Two identical pins go into each small test socket: one is the hinge of its lid, the other the pivot of its latch.
- The outer piece is moulded resin (PEI), 24 mm across at the hinge and 23.92 mm at the latch pivot, and holds the pin at both ends. Its bores are 1.59 mm (+0.04/−0.025), opening to 1.7 mm over the outermost 0.8 mm.
- The resin round the bore is as thin as 0.65 mm and must not crack.
- The inner piece turns freely on the pin, in 1.8 mm bores.
- Worst load, at the hinge: 82 N from each of two knuckles, centred 1.8 mm inside the supports.
- The pin is pressed in from one side, must not creep out over 10,000 cycles, and can be driven out for repair.
- Nothing may stand proud of the sides.
- Hot air to 150 °C, alcohol, no grease.
- Quantity: 40,000 a year.

Bending decides the steel. At the support the moment is 82 × 1.8 ≈ 148 N·mm, which puts about 370 MPa into a 1.6 mm pin. Soft 420 stainless would be near yield, so the pin is hardened. It needs no plating against hot air or alcohol.

The pin is 23.8 ±0.05 mm long. At 24 mm, the full width at the hinge, it would stand 0.04 mm proud at each end of the latch pivot, and nothing would be left for the tolerance on its length. The longest pin, 23.85 mm, is still 0.07 mm shorter than the latch pivot is wide, and is pressed in to just below both sides. A plain press fit along its length would depend on the bore's tolerance and could split the thin resin. Here the shank only locates, and a short straight knurl holds. Its crests stand 0.03 mm above the shank, so they measure 1.66 mm (+0.03/0) and, cold, bite by at least 0.03 mm in the largest bore of 1.63 mm.

At 150 °C part of that bite is lost. PEI grows about 45 millionths per kelvin more than the steel, which over 130 K opens the bore by 0.0095 mm. Crests only 0.02 mm above the shank would bite by 0.01 mm cold and keep almost nothing of it; these keep at least about 0.02 mm when hot and still clear the 1.7 mm mouth. The price is stress in the resin: in a 1.59 mm bore the bite is 0.07 mm instead of 0.05 mm, which raises the stress in the thinnest wall from about 35 to 35 × 0.07 / 0.05 ≈ 49 MPa. The first pins must be tried with the largest crests, 1.69 mm, in the smallest bore, 1.565 mm, for cracks in the thinnest wall.

The knurl is 1.6 mm long and starts 1.2 mm from the end, which, with the pin in place, is about 0.5 mm beyond the relieved mouth and away from the free edge. It sits at the trailing end only, so only the plain shank has to pass the other bores. Both ends have 0.15 mm chamfers. The blanks are cut from wire on a header, then knurled.

The part in FreeCAD (millimetres):

```python
"""Pivot pin. The straight knurl of 12 teeth is drawn plain, at its crests"""

import FreeCAD as App
import Part
from FreeCAD import Vector

SIDE = 12
PIN_D, PIN_CHAMFER = 1.6, 0.15
SUNK = 0.1  # each end below the sides at the hinge, as the latch pivot is only 23.92 across
KNURL, KNURL_L = 0.03, 1.6  # raised a side, to bite at 150 C too: its sharp crests sink in, leaving about 49 MPa in the thinnest wall
MOUTH_L = 0.8
PAD_PIN_D = 1.2
PAD_PIN_L = 7
PINS = {"Pivot pin": (PIN_D, 2 * (SIDE - SUNK), MOUTH_L + 0.4), "Pad pin": (PAD_PIN_D, PAD_PIN_L, 0.3)}  # diameter, length, plain end behind the knurl


def pin_profile(name):
    """Half the pin's outline (r, z), from the end that goes in first."""
    d, length, plain = PINS[name]
    r, c, z0, z1 = d / 2, PIN_CHAMFER, length - plain - KNURL_L, length - plain
    return [(0, 0), (r - c, 0), (r, c), (r, z0), (r + KNURL, z0 + c), (r + KNURL, z1 - c), (r, z1), (r, length - c), (r - c, length), (0, length)]


name = "Pivot pin"

points = [Vector(r, 0, z) for r, z in pin_profile(name)]
profile = Part.Face(Part.makePolygon(points + points[:1]))
pin = profile.revolve(Vector(0, 0, 0), Vector(0, 0, 1), 360)

result = pin
Part.show(result)
```
